Design the tusks of a walking toy boar, which rock together as the mouth moves. Distances are from the head's middle plane, angles from forward with upward positive, all about the tusks' axis.
- Each side of the head has a round seat, 2.6 mm across with a 2.0 mm snap-in mouth, from 7.2 to 10 mm out.
- A link 2.2 mm thick runs in the middle plane. Its eye is 2.6 mm, with a 2.0 mm snap-in mouth, and needs a pin 4.5 mm from the axis, which swings from 135° to 218°.
- Posts of 2.6 mm diameter stand 4.9 mm from the axis at 93° and 238°, from 4.9 mm out to the head's side. They must end the swing, so that the link never passes dead centre.
- With the pin at 147°, the mouth is shut and the tusks should point forward and up.
- A child's finger may push a tip with 4 N in any direction; tips may not be sharp.
- Yearly need: 50,000.

Both tusks must move as one, so tusks, rod, crank and stops are a single moulding. Acetal slides well in the seats and the link. The mould parts along rod and tusks, with a step to the middle of the crank pin.

The rod is 2.4 mm, 0.2 under its seats and 0.4 over their mouths, so it snaps in and still turns. In the middle it gives way to the crank: two 1.2 mm webs, 2.6 mm apart, with a 2.4 mm pin between them for the link.

Beside each seat a lever 5.4 mm long meets the posts. The tusk tip is 8.4 mm from the axis, so 4 N puts 8 N on a post 4.2 mm out. With 3 mm from rod to post and a section of 1.6 x 2.4 mm, that bends the lever at 16 MPa, little for acetal.

The tusks are 6.6 mm thick at the root, which covers the seats and holds the bar endwise with 0.3 mm of play a side. They curve forward to round tips.

CAD program (CadQuery, mm):

```python
"""Tusk bar. Two tusks on a round rod, with a crank in the middle and a stop lever beside each bearing.

The origin is on the tusks' axis in the head's middle plane, with X forward and Z up. The bar is drawn with its tusks level
and its crank pin at 101 degrees; with the mouth shut it stands 46 degrees further up, with the pin at 147.
"""

from math import cos, radians, sin, tan
import cadquery as cq

WALL = 1.2
DRAFT = 0.7
PLAY = 0.2
LINK_PIN_D = 2.4
LINK_WIDTH = 2.2
LUG_D = 3.8
ROD_D = 2.4
LEVER_LENGTH = 5.4
LEVER_LEVELS = (5.2, 6.8)
CRANK_RADIUS, CRANK_ANGLE, TUSK_LEVEL = 4.5, 101, 10.3
TUSK_HORN = [((-3.3, 0), (3.3, 0)), ((-2.5, 2.7), (3.4, 1.7)), ((0.6, 6), (4.3, 3.1)), ((4.5, 7.3), (5.9, 4.2)), ((7.6, 6.7), (7.5, 4.9))]


def polar(radius, angle):
    return radius * cos(radians(angle)), radius * sin(radians(angle))


def horn(pairs, origin):
    """A tapering, curved horn of round sections, with a round tip."""
    up = cq.Vector(0, 0, 1)
    stations, sections = [], []
    for a, b in pairs:
        a, b = cq.Vector(*a) + cq.Vector(*origin), cq.Vector(*b) + cq.Vector(*origin)
        radius = (b - a).Length / 2
        stations.append(cq.Plane(origin=(a + b) * 0.5, xDir=up, normal=up.cross(b - a)))
        sections.append(cq.Workplane(stations[-1]).circle(radius).val())
    spine = cq.Edge.makeSpline([s.origin for s in stations], tangents=[stations[0].zDir, stations[-1].zDir])
    tip = cq.Workplane(stations[-1]).sphere(radius, angle1=0, angle2=90)
    return cq.Workplane(obj=cq.Solid.sweep_multi(sections, spine)).union(tip)


gap, crank = LINK_WIDTH / 2 + PLAY, polar(CRANK_RADIUS, CRANK_ANGLE)

tusk = horn(TUSK_HORN, (0, TUSK_LEVEL, 0))
rod = cq.Workplane("XZ", origin=(0, gap, 0)).circle(ROD_D / 2).extrude(gap - TUSK_LEVEL)
lug = (
    cq.Workplane("XZ", origin=(0, gap, 0))
    .center(crank[0] / 2, crank[1] / 2)
    .slot2D(CRANK_RADIUS + LUG_D, LUG_D, CRANK_ANGLE)
    .extrude(-WALL)
)

lever_width = LEVER_LEVELS[1] - LEVER_LEVELS[0]
lean = LEVER_LENGTH * tan(radians(DRAFT))
lever = (
    cq.Workplane("XY", origin=(0, sum(LEVER_LEVELS) / 2, 0))
    .rect(ROD_D, lever_width)
    .workplane(offset=LEVER_LENGTH)
    .rect(ROD_D - 2 * lean, lever_width - 2 * lean)
    .loft(ruled=True)
)

half = tusk.union(rod).union(lug).union(lever)
pin = cq.Workplane("XZ").center(*crank).circle(LINK_PIN_D / 2).extrude(gap, both=True)

result = half.union(half.mirror("XZ")).union(pin)
```
